We need the heat path between a circuit board and its aluminium heat sink, in a potted rectifier for engines. It passes 46 W, most of it from four devices whose outlines total about 720 mm², and should drop no more than 10 K there. It must also insulate the board's bare copper from the metal, at up to 60 V and 120 °C.

Take the centre of the heat sink's seat as datum. The seat is a milled flat of 44 x 38 mm with 3 mm corners. Two collars, 5 mm across and 0.4 mm high, stand on it at ±11.1 mm along the short axis, and screws pull the board hard onto them. Soldered holes in the board start 21.5 mm from the centre along the short axis. The board is turned over during assembly with this part already in place. Yearly need: 50,000.

The gap is fixed at 0.4 mm by the collars, so the material has to be soft enough to fill it every time. I choose ceramic-filled silicone sheet, 0.5 mm thick, which the screws squeeze by a fifth. At 3 W/mK the drop under the devices is 46 × 0.0004 / (3 × 0.00072) = 8.5 K. Its tacky faces hold it to the board when that is turned over.

The outline is 47 x 41 mm, 1.5 mm past the seat on every side, so the seat's edge never faces bare copper. It still ends 1 mm short of the soldered holes. Two 5.4 mm holes clear the collars by 0.2 mm all round; sheet caught on a collar would hold the board off.

A plain outline with round corners and two holes suits a steel-rule die.

CAD program (CadQuery, mm):

```python
"""Thermal pad."""

import cadquery as cq

FIN_PITCH = 7.4
MIDDLE_POSTS = [(0, side * 1.5 * FIN_PITCH) for side in (-1, 1)]
SEAT_L = 44
SEAT_W = 38
SEAT_R = 3
PAD_T, PAD_LAP, PAD_HOLE_D = 0.5, 1.5, 5.4

pad = (
    cq.Workplane("XY")
    .box(
        SEAT_L + 2 * PAD_LAP,
        SEAT_W + 2 * PAD_LAP,
        PAD_T,
        centered=(True, True, False),
    )
    .edges("|Z")
    .fillet(SEAT_R)
    .faces(">Z")
    .workplane(origin=(0, 0, PAD_T))
    .pushPoints(MIDDLE_POSTS)
    .hole(PAD_HOLE_D)
)

result = pad
```
